Chassis for an indoor fork robot, ten a year. Datum: robot centre at ground level, −y forward, millimetres. It carries 4.8 kg and a 5 N m fork moment.

Four gearmotors inside, axles y ±103, z 48.5, 12 mm bosses outward. Their plates end at x ±148, tapped M3 at (±15.5,+9.5) and (±20,−18.5) from the axle.

On the floor, z 19:
- Bumpers, M3 from below: (±48,−100), (±60,−144), (±135,−144), (±71.5,67), (±45,144), (±135,144). Their wheel guards cross the walls' ends from y ±155; the rear pair is notched over x ±18 from y 143.5 back.
- Sensor posts, likewise: (±28,−30), (±20,40).
- Cross tube, M3 from above: (±45,−56.5), (±138,−63), (±138,−50).
- Main board, M3: x −138/−40, y −36/54.
- Computer, M2.5: x 66.5/124.5, y −34.5/14.5; card reached from below at (130,−10).
- Small cards, M2.5: (±10,2±7.5) diagonally, (39,36), (65,52), (−138,64), (−84,80).
- Strapped battery, 108x44, at (0,103).
- Leads, 3 mm thick, tied down at (0,−38), (0,24), (0,57).

Side blocks outside: y ±35, z 31/53. USB plug, 10.6x8.5, through the right side at y 9, z 31.4. Servo: x ±35, forward of y −69, down to z 18.5. Covers at z 63; wheels from x ±159.

One 2 mm sheet of 5052, laser cut with both walls folded up, gives the floor and two motor walls without joints. It is 300 mm wide, so the walls' inner faces meet the motor plates at x ±148, and the walls stop at z 63 under the covers.

Each motor gets a 12.3 mm slot open at the top. The motor drops in with its plate on and rests on its boss while the screws go in.

The servo reaches 0.5 mm below the floor's top face, so the front is slotted 80 mm wide back to y −69. That leaves the sheet weak in twist, and the cross tube behind the slot carries the fork's moment.

Two millimetres holds only four M3 threads. Boards and tube therefore screw into clinched standoffs and nuts in 4.2 mm seats, reamed after bending. Bumpers and posts take screws through plain 3.4 mm holes. Vents lie under boards and motors, and a 24 x 22 mm window reaches the memory card.

The model, in build123d:

```python
"""Pan."""

from build123d import *

M3_CLEAR = 3.4
CLINCH_D = 4.2
CLINCH_L = 8
PAN_Z, PAN_T, PAN_R = 17, 2, 2
FLOOR_Z = PAN_Z + PAN_T
WALL_Z = 63
BOARD_Z = PAN_Z + CLINCH_L
FRAME_X = 150
PAN_Y = 154
NOTCH_X, NOTCH_Y, NOTCH_R = 18, 143.5, 3
FRONT_FEET = [(48, -100), (60, -144), (135, -144)]
REAR_FEET = [(71.5, 67), (45, 144), (135, 144)]
BLOCK_SCREWS = [(y, z) for y in (-35, 35) for z in (31, 53)]
WHEEL_R = 48.5
WHEEL_Y = 103
WHEELS = [("front left", 1, -WHEEL_Y, 1, 65), ("rear left", 1, WHEEL_Y, -1, 42), ("front right", -1, -WHEEL_Y, -1, 16), ("rear right", -1, WHEEL_Y, 1, 15)]
PLATE_HOLE = 12.3
PLATE_SCREWS = [(9.5, -15.5), (9.5, 15.5), (-18.5, -20), (-18.5, 20)]  # up and along from the axle
SERVO_AT = (0, -125, 33.5)
HOLDER_Y = (33, 56)
MOUNT_Y = SERVO_AT[1] + HOLDER_Y[1]
MOUNT_SCREWS = [(side * x, y) for side in (1, -1) for x, y in ((45, 12.5), (138, 6), (138, 19))]
PAN_SLOT_X = 40
LIDAR_Y = -2
LIDAR_HOLES = [(28, -28), (20, 42), (-28, -28), (-20, 42)]
POSTS = [(x, y + LIDAR_Y) for x, y in LIDAR_HOLES]
BATTERY, BATTERY_Y = (108, 44, 36), 103
STRAP_T = 1.5
STRAP_SLOT = (24, 3)
MAIN_AT = (-89, 9)
MAIN_T = 1.6
MAIN_HOLES = [(x, y) for x in (-49, 49) for y in (-45, 45)]
PICO_HEADER, PICO_T, PICO_USB_H = 2.54, 1, 2.6  # the Pico stands on its pin headers, and its micro USB socket lies on top of it
PORT_Z = BOARD_Z + MAIN_T + PICO_HEADER + PICO_T + PICO_USB_H / 2
PORT_SIZE = (14, 12)  # way from the hollow of the right side block for a USB micro-B plug, whose moulding is 10.6 x 8.5 at most
CHARGER_AT = (-111, 72)
CHARGER_HOLES = [(-27, -8), (27, 8)]
PI_AT = (128, 18)
PI_HOLES = [(x, y) for x in (3.5, 61.5) for y in (3.5, 52.5)]  # Raspberry Pi, 58 x 49
PI_CARD = 28
CARD_WINDOW = (24, 22)  # in the floor: the memory card is changed from below
SENSOR_AT, SENSOR_HOLES = (0, 2), [(-10, -7.5), (10, 7.5)]
ADAPTER_AT, ADAPTER_HOLES = (52, 44), [(-13, -8), (13, 8)]
TIES = [(0, -38), (0, 57), (0, 24)]
TIE_T = 1
TIE_HOLE = 3
LEAD_D = 3
VENT_W, VENT_PITCH = 6, 9
VENTS = [(MAIN_AT, 84, 9), (CHARGER_AT, 40, 1), ((92, -10), 40, 5), *[((side * 112, y), 40, 5) for _, side, y, _, _ in WHEELS]]  # under boards and motors: middle, length, count


def both(points):
    return [(side * x, y) for side in (1, -1) for x, y in points]


def round_off(sketch, points, radius):
    """Rounds the corners of a sketch that lie nearest to these points."""
    fillet([sketch.vertices().sort_by_distance((*p, 0))[0] for p in points], radius)


def across(x):
    """A plane square to x, with y and z as its own axes."""
    return Plane.YZ.offset(x)


def pan_floor_cuts():
    # All that is cut out of the pan's floor except the clinch holes
    with BuildSketch() as cuts:
        with Locations((0, -PAN_Y)):
            RectangleRounded(2 * PAN_SLOT_X, 2 * (PAN_Y + MOUNT_Y), 3)
        with Locations((0, PAN_Y)):
            RectangleRounded(2 * NOTCH_X, 2 * (PAN_Y - NOTCH_Y), NOTCH_R)
        with Locations(*[(0, BATTERY_Y + side * (BATTERY[1] + STRAP_T) / 2) for side in (1, -1)]):
            SlotOverall(*STRAP_SLOT)
        with Locations(*TIES), GridLocations(0, LEAD_D + 3 * TIE_T, 1, 2):
            Circle(TIE_HOLE / 2)
        for middle, length, count in VENTS:
            with Locations(middle), GridLocations(0, VENT_PITCH, 1, count):
                SlotOverall(length, VENT_W)
        with Locations((PI_AT[0] + 2, PI_AT[1] - PI_CARD)):
            RectangleRounded(*CARD_WINDOW, 3)
        with Locations(*both(FRONT_FEET + REAR_FEET), *POSTS):
            Circle(M3_CLEAR / 2)
    return cuts.sketch


def pan_wall_cuts(side):
    # The holes of one wall, by y and z. Each motor drops into a slot and rests on its boss
    half, top = PLATE_HOLE / 2, WALL_Z - WHEEL_R
    with BuildSketch() as cuts:
        with Locations((-WHEEL_Y, WHEEL_R), (WHEEL_Y, WHEEL_R)):
            Circle(half)
            Polygon((half, 0), (half, top - 1), (half + 1, top), (-half - 1, top), (-half, top - 1), (-half, 0), align=None)
            with Locations(*[(along, up) for up, along in PLATE_SCREWS]):
                Circle(M3_CLEAR / 2)
        with Locations(*BLOCK_SCREWS):
            Circle(M3_CLEAR / 2)
        if side < 0:
            with Locations((MAIN_AT[1], PORT_Z)):
                RectangleRounded(*PORT_SIZE, 2)
    return cuts.sketch


MAIN_POSTS = [(MAIN_AT[0] + x, MAIN_AT[1] + y) for x, y in MAIN_HOLES]
PI_POSTS = [(PI_AT[0] - x, PI_AT[1] - y) for x, y in PI_HOLES]
MODULE_POSTS = [(at[0] + x, at[1] + y) for at, holes in ((SENSOR_AT, SENSOR_HOLES), (ADAPTER_AT, ADAPTER_HOLES), (CHARGER_AT, CHARGER_HOLES)) for x, y in holes]
MOUNT_NUTS = [(x, MOUNT_Y + y) for x, y in MOUNT_SCREWS]
CLINCH_SEATS = MAIN_POSTS + PI_POSTS + MODULE_POSTS + MOUNT_NUTS

floor_cuts, wall_cuts = pan_floor_cuts(), {side: pan_wall_cuts(side) for side in (1, -1)}
with BuildPart() as pan:
    with BuildSketch(Plane.XZ) as section:
        for x, z, radius, mode in ((FRAME_X, PAN_Z, PAN_R + PAN_T, Mode.ADD), (FRAME_X - PAN_T, FLOOR_Z, PAN_R, Mode.SUBTRACT)):
            Polygon((-x, z), (x, z), (x, WALL_Z), (-x, WALL_Z), align=None, mode=mode)
            round_off(section, [(-x, z), (x, z)], radius)
    extrude(amount=PAN_Y, both=True)
    extrude(floor_cuts, amount=FLOOR_Z, mode=Mode.SUBTRACT)
    for side, cuts in wall_cuts.items():
        extrude(across(0) * cuts, amount=FRAME_X, dir=(side, 0, 0), mode=Mode.SUBTRACT)
    with Locations(*[(x, y, FLOOR_Z) for x, y in CLINCH_SEATS]):
        Hole(CLINCH_D / 2, PAN_T)

result = pan.part
```
